The hub piece that joins two folding propeller blades to a drone's cruise motor is yours.

Measure from the shaft's axis and from the shaft's collar. The shaft is 6 mm in diameter with a 0.5 mm flat, and stands 13 mm beyond the collar. At least the last 3 mm must stay free to centre the spinner. The spinner straddles your part with a slot 14.2 mm wide, and its screw pulls both against the collar.

The blade pivots lie 46 mm apart, across the shaft. Each blade root is 6.0 mm thick with a 3.1 mm bore for an M3 bolt. Its square heel reaches 5.5 mm inward from the bore and must stop the blade when it is open. The heel's two end edges that run along the shaft are chamfered 1.4 mm, to clear radii in the corners of your fork. From there the blade folds back 62°.

A blade weighs 16 g with its centre about 90 mm from the axis. At 7,000 rpm it pulls with some 770 N. Motor torque peaks at 1.4 N m. Expect rain and dust, and 300 pieces a year.

The blade pull decides this part. A bar of 6061-T6 aluminium, 56 x 14 x 9 mm, is milled with an open fork at each end. At the pivot hole the two cheeks leave 2 x 3.9 x 5.9 = 46 mm², so 770 N gives 17 MPa, against a yield near 275 MPa. Toward the end of the bar 3.4 mm of metal remains outside the hole.

Each fork is 6.2 mm wide, 0.2 mm more than the blade root, so the blade swings freely without wobbling. Its floor lies 17.4 mm from the axis, 0.1 mm short of the heel. The flat floor is thus the stop for the open blade. The fork is open front and back, which leaves the folding path clear.

The 14 mm width slides into the spinner's slot, and the 9 mm thickness leaves 4 mm of shaft to centre it. An M3 set screw from one side bears on the shaft's flat and shares the torque with the friction at the collar. Anodising protects the surface.

CAD program (FreeCAD, mm):

```python
"""Yoke."""

import FreeCAD as App
import Part
from FreeCAD import Vector

SHAFT_D = 6
YOKE_T = 9
YOKE_W = 14
PIVOT_R = 23
FORK_W = 6.2
BLADE_HEEL = 5.5


def barrel(start, end, d):
    """A round boss, or when cut a hole, from one point to another."""
    way = Vector(*end) - Vector(*start)
    return Part.makeCylinder(d / 2, way.Length, Vector(*start), way)


FORK_FLOOR, YOKE_END = PIVOT_R - BLADE_HEEL - 0.1, PIVOT_R + 5

yoke = Part.makeBox(2 * YOKE_END, YOKE_W, YOKE_T, Vector(-YOKE_END, -YOKE_W / 2, 0))
for x in (FORK_FLOOR, -FORK_FLOOR - 20):
    fork = Part.makeBox(20, FORK_W, YOKE_T, Vector(x, -FORK_W / 2, 0))
    upright = [e for e in fork.Edges if e.BoundBox.ZLength > YOKE_T / 2]
    yoke = yoke.cut(fork.makeFillet(1.6, upright))
yoke = yoke.cut(Part.makeCylinder(SHAFT_D / 2, YOKE_T))
for x in (PIVOT_R, -PIVOT_R):
    yoke = yoke.cut(barrel((x, -YOKE_W, YOKE_T / 2), (x, YOKE_W, YOKE_T / 2), 3.1))
yoke = yoke.cut(barrel((0, 0, YOKE_T / 2), (0, YOKE_W, YOKE_T / 2), 3))

result = yoke
Part.show(result)
```
